In the keypad of a laboratory shaker, one layer has to separate a 0.3 mm overlay from the key board behind it and be bonded to both. Measured from the panel's centre, the board is 172 mm wide and runs from y −48 to 37, with its front edge bowed by 12 mm; its eight switches, 5.2 mm square and 0.8 mm high with 0.25 mm of travel, stand at (±66.5, 14.5), (±66.5, −24.5), (±26, −24.5), (0, −10) and (0, −38.5), under overlay keys that are raised by 0.4 mm and at least 14.5 mm wide. The overlay is cut away over the display, 83 × 18 mm centred at y 15, and must be closed there against cloths wet with water or 70% ethanol without hiding the characters; 1,500 sets are built a year.

This layer sets the height of the keys and also serves as the display's window. Clear polyester film does both and stands wiping with ethanol. At 1,500 a year a steel-rule die cuts the outline and all holes in one stroke.

The thickness is 0.5 mm with its adhesive: 0.25 mm of film and 0.125 mm of adhesive on each face. Together with the 0.4 mm hollow under each raised key it gives 0.9 mm of room for a 0.8 mm switch, so 0.1 mm stays free. Without the film the overlay would press each switch by 0.4 mm, more than its whole travel.

Each switch gets a 12.5 mm round hole. It clears the switch's corners, 7.4 mm across, by about 2.6 mm all round, and is narrower than the key, so film still lies under the key's rim. The narrowest web, in front of the lowest key, is 3.2 mm. Over the display the film has no hole, and the outline follows the board. But adhesive there would lie bare in the overlay's 83 × 18 mm opening, catch lint and dirt from the cloths and hide the characters. So both adhesive layers have an opening of 84 × 19 mm, centred at y 15, which stays 0.5 mm behind the overlay's edge all round and leaves 0.25 mm of clear film over the display. It is cut before they are laminated to the film, and the steel-rule die is then lined up with it.

The part in FreeCAD (millimetres):

```python
"""Spacer film."""

import FreeCAD as App
import Part
from FreeCAD import Vector

KEYS = [(x, y) for y in (14.5, -24.5) for x in (-66.5, 66.5)] + [(0, -10), (0, -38.5), (-26, -24.5), (26, -24.5)]
SPACER_FILM = 0.5
ADHESIVE = 0.125  # on each face, part of the 0.5
ADHESIVE_OPENING, WINDOW_Y = (84, 19), 15  # over the display


def bowed(half, ends, bows):
    """An outline with straight sides and a bowed front and back."""
    (front, back), (bow_f, bow_b) = ends, bows
    front_left = Vector(-half, front + bow_f, 0)
    front_right = Vector(half, front + bow_f, 0)
    back_right = Vector(half, back - bow_b, 0)
    back_left = Vector(-half, back - bow_b, 0)
    a = Part.Arc(front_left, Vector(0, front, 0), front_right)
    b = Part.Arc(back_right, Vector(0, back, 0), back_left)
    return Part.Face(Part.Wire([
        a.toShape(),
        Part.makeLine(front_right, back_right),
        b.toShape(),
        Part.makeLine(back_left, front_left),
    ]))


def key_board_outline():
    return bowed(86, (-48, 37), (12, 1))


p = key_board_outline().extrude(Vector(0, 0, SPACER_FILM))

# Round the upright edges at the front and back corners
for side, radius in ((-1, 8), (1, 6)):
    corners = [e for e in p.Edges
               if e.BoundBox.ZLength > SPACER_FILM / 2 and e.CenterOfMass.y * side > 30]
    p = p.makeFillet(radius, corners)

holes = [Part.makeCylinder(6.25, SPACER_FILM + 2, Vector(x, y, -1)) for x, y in KEYS]
# Both faces are free of adhesive over the display
length, width = ADHESIVE_OPENING
openings = [Part.makeBox(length, width, 1, Vector(-length / 2, WINDOW_Y - width / 2, z))
            for z in (ADHESIVE - 1, SPACER_FILM - ADHESIVE)]
p = p.cut(holes + openings)

result = p
Part.show(result)
```
